A ball-screw cylinder needs a block, 240 a year, that joins its barrel to its motor plate and holds the screw's bearings against 10.7 kN either way. Heights count from the motor plate's upper face on the screw axis: the plate has a Ø40 hole; two 12 × 32 × 10 angular contact bearings start at 8 mm, put in from below and clamped by an M35 × 1.5 ring that is 10.5 mm long, 5.8 mm of it full thread, with a Ø31.6 × 2 nose toward the bearings; a 16 × 24 × 5 lip seal, running on a Ø16 sleeve, ends at 34 mm. The 60 mm square barrel, with a Ø50 bore and M6 ports on a 45 mm square, starts at 30 mm, and a polyurethane buffer, Ø28 with a snap bead of Ø28.8 × 1.4, stands on a floor at 37 mm.

The screw must run true to the barrel, so one milled 6061 block holds bearings, seal, buffer and both spigots. It repeats the barrel's 60 mm square and is 30 mm high.

The lower pilot, the ring's thread, the Ø32 H7 bearing seat and the seal seat are cut from below in one set-up. Pull goes into the shoulder above the bearings. Push goes into the M35 thread: 10.7 kN over about 5.8 mm of engagement is 17 MPa on the thread's cylinder.

A Ø49.7 × 10 spigot enters the barrel. Its 0.3 mm of play could leave the barrel 0.15 mm off the screw's axis, so the long screws are tightened with the piston run up to the block, which centres the barrel. In its end lies the buffer's seat, 3 mm deep, with a groove at the floor for the bead. Between buffer and seal a 3 mm web with a Ø17 bore lets the Ø16 sleeve turn freely. Four Ø6.6 holes let long screws clamp plate, block and barrel together, and 11 mm of metal separates them from the ring's thread.

The part in CadQuery (millimetres):

```python
"""Bearing block."""

import cadquery as cq

CLEARANCE = {3: 3.4, 4: 4.5, 5: 5.5, 6: 6.6}
LEAD_IN = 0.5
PILOT_D = 40
PILOT_PLAY = 0.06
BARREL_W = 60
BARREL_R = 6
BORE_D = 50
PORT_PITCH = 45
SPIGOT_D = BORE_D - 0.3
BLOCK_H, BLOCK_SPIGOT, BLOCK_PILOT = 30, 10, 3
THRUST_BEARING = (12, 32, 10, 20)  # 7201 B: bore, outside, width, over the inner ring
THRUST_SEAT = 8  # above the block's foot
RING_THREAD = 35
RING_PITCH = 1.5
SEAL = (16, 24, 5)
SEAL_SEAT = 34
BLOCK_BORE = 17
LOWER_BUFFER = (19, 28, 24)  # polyurethane, 90 Shore A: bore, outside, length
BUFFER_SEAT = 3
BUFFER_PLAY = 0.1
BEAD_GROOVE = 1
BEAD_GROOVE_W = 1.5


def revolved(outline):
    """A solid of revolution about z through (diameter, z) corners."""
    return (
        cq.Workplane("XZ")
        .polyline([(d / 2, z) for d, z in outline])
        .close()
        .revolve(360, (0, 0, 0), (0, 1, 0))
    )


def flipped(body):
    return body.rotate((0, 0, 0), (1, 0, 0), 180)


def seat(diameter, depth):
    """A flat-bottomed seat with a lead-in, down from the origin, to be cut."""
    return revolved([(0, 0), (diameter + 2 * LEAD_IN, 0), (diameter, -LEAD_IN), (diameter, -depth), (0, -depth)])


def spigot(diameter, height):
    """A spigot with a lead-in, up from the origin."""
    return revolved([(0, 0), (diameter, 0), (diameter, height - LEAD_IN), (diameter - 2 * LEAD_IN, height), (0, height)])


def buffer_seat(outside):
    """A buffer's seat down from the origin, with the groove for its bead at the floor, to be cut."""
    groove = (
        cq.Workplane("XY", origin=(0, 0, -BUFFER_SEAT))
        .circle((outside + BEAD_GROOVE) / 2)
        .extrude(BEAD_GROOVE_W)
    )
    return seat(outside + BUFFER_PLAY, BUFFER_SEAT).union(groove)


RING_TAP = THRUST_SEAT - 1.5 * RING_PITCH
THRUST_SHOULDER = THRUST_SEAT + 2 * THRUST_BEARING[2]
BLOCK_TOP = BLOCK_H + BLOCK_SPIGOT

part = (
    cq.Workplane("XY")
    .rect(BARREL_W, BARREL_W)
    .extrude(BLOCK_H)
    .edges("|Z")
    .fillet(BARREL_R)
    .union(spigot(SPIGOT_D, BLOCK_SPIGOT).translate((0, 0, BLOCK_H)))
    .union(flipped(spigot(PILOT_D - PILOT_PLAY, BLOCK_PILOT)))
)

for d, top in ((RING_THREAD, RING_TAP), (RING_THREAD - RING_PITCH, THRUST_SEAT)):
    part = part.cut(cq.Workplane("XY", origin=(0, 0, -BLOCK_PILOT)).circle(d / 2).extrude(top + BLOCK_PILOT))

for d, mouth, floor in ((THRUST_BEARING[1], THRUST_SEAT, THRUST_SHOULDER), (SEAL[1], THRUST_SHOULDER, SEAL_SEAT)):
    part = part.cut(flipped(seat(d, floor - mouth)).translate((0, 0, mouth)))

part = part.cut(buffer_seat(LOWER_BUFFER[1]).translate((0, 0, BLOCK_TOP)))

result = (
    part.copyWorkplane(cq.Workplane("XY", origin=(0, 0, BLOCK_TOP)))
    .hole(BLOCK_BORE)
    .copyWorkplane(cq.Workplane("XY", origin=(0, 0, BLOCK_TOP)))
    .rarray(PORT_PITCH, PORT_PITCH, 2, 2)
    .hole(CLEARANCE[6])
)
```
